A robot's seat carriage rises 150 mm through a well in the deck, and fingers must be kept out of the actuator inside it. Distances run forward from the carriage's back plate and up from its lower edge, with the seat down. Two steel side arms, 196 mm apart inside, have their front edges at 46 mm; the actuator's motor reaches 42 mm; the deck's rim lies at 50 mm, about 164 mm up. The seat folds about an axis at 115 mm, 220 mm up, and its rear edge sweeps a radius of 94 mm. This piece closes the front between the arms; 40 a year.

A flat plate between the arms does the lower part of the job, and a hood closes the gap above it. Both are one sheet: I cut it by laser from 2 mm S235, 196 × 203 mm, bend it once and weld it in along both sides.

- Its front face lies flush with the arms' edges, 4 mm from the deck's rim, so there is no step in front to catch a sleeve. At 2 mm thick it still clears the motor by 2 mm.
- It starts at the carriage's lower edge. At full lift that edge stands at 150 mm, still about 14 mm below the rim, so the well never opens under it.
- It bends back 143 mm up. The folding seat's rear edge comes down to about 156 mm in this plane, which leaves about 9 mm at the nearest point.
- That height has a price: the bend starts below the rim and passes it as the seat moves. A higher bend would meet the folding seat.
- The plate alone wouldn't keep fingers out. The seat's underside is 201 mm up, so a gap of 58 mm would stay open above the plate, and a hand could reach over it to the actuator's rod, where the descending seat can crush a finger. So the hood leans back at 45° from the plate to the back plate, 186 mm up. It leaves gaps of about 2 mm at most, and clears the folding seat by about 9 mm.
- No hand reaches the actuator's pin, an M8 screw, from above the hood. So it goes in from the side with the seat raised: a long key brings the screw through one arm, and a socket holds its nut through the other.
- The seat's cable passes the hood through a split rubber grommet in an 8 mm hole. It has to be threaded before the carriage goes down over the actuator.
- For the pin I ask the seat carriage's designer for a 20 mm hole in each arm, 23 mm forward and 128 mm up, with a press-in plug that keeps fingers out of it.

The part in build123d (millimetres):

```python
"""Seat guard, a welded plate with a hood bent back from it, placed as in the robot with the seat down: y runs forward and z up; the back plate's front face is at y = 30, the carriage's lower edge at z = 262."""

from functools import cache
from build123d import *

SEAT_ARM_X = 98
GUARD_Y, GUARD_T, GUARD_Z = 74, 2, (262, 405)
HOOD_Y, HOOD_CORNER, BEND_R = 33, 5, 2  # where the hood ends, what its corners lose to clear the carriage's bends, and the radius inside its own bend
HOOD_CABLE = (84, 53)  # x and y of the seat's cable


def outline(points):
    """A sketch through (u, v) corners; a third number rounds that corner."""
    with BuildSketch() as s:
        Polygon(*[p[:2] for p in points], align=None)
        for u, v, r in (p for p in points if len(p) == 3):
            fillet(s.vertices().sort_by_distance((u, v, 0))[0], r)
    return s.sketch


@cache
def make_seat_guard():
    """One sheet: the plate, and the hood that leans back from it at 45 degrees."""
    (low, bend), front, t = GUARD_Z, GUARD_Y + GUARD_T, GUARD_T
    top, skew = bend + front - HOOD_Y, t / 2 ** 0.5
    section = outline([(GUARD_Y, low), (front, low), (front, bend, BEND_R + t), (HOOD_Y, top), (HOOD_Y - skew, top - skew), (GUARD_Y, bend - t * (2 ** 0.5 - 1), BEND_R)])
    x, y = HOOD_CABLE
    with BuildPart() as guard:
        extrude(Pos(-SEAT_ARM_X, 0, 0) * (Plane.YZ * section), 2 * SEAT_ARM_X, dir=Vector(1, 0, 0))
        chamfer(guard.edges().group_by(Axis.Z)[-2], HOOD_CORNER)  # the two corners at the hood's end
        with Locations(Pos(x, y, bend + front - y - skew) * Rot(-45, 0, 0)):  # for the cable's grommet
            Cylinder(4, 10, mode=Mode.SUBTRACT)
    return guard.part


result = make_seat_guard()
```
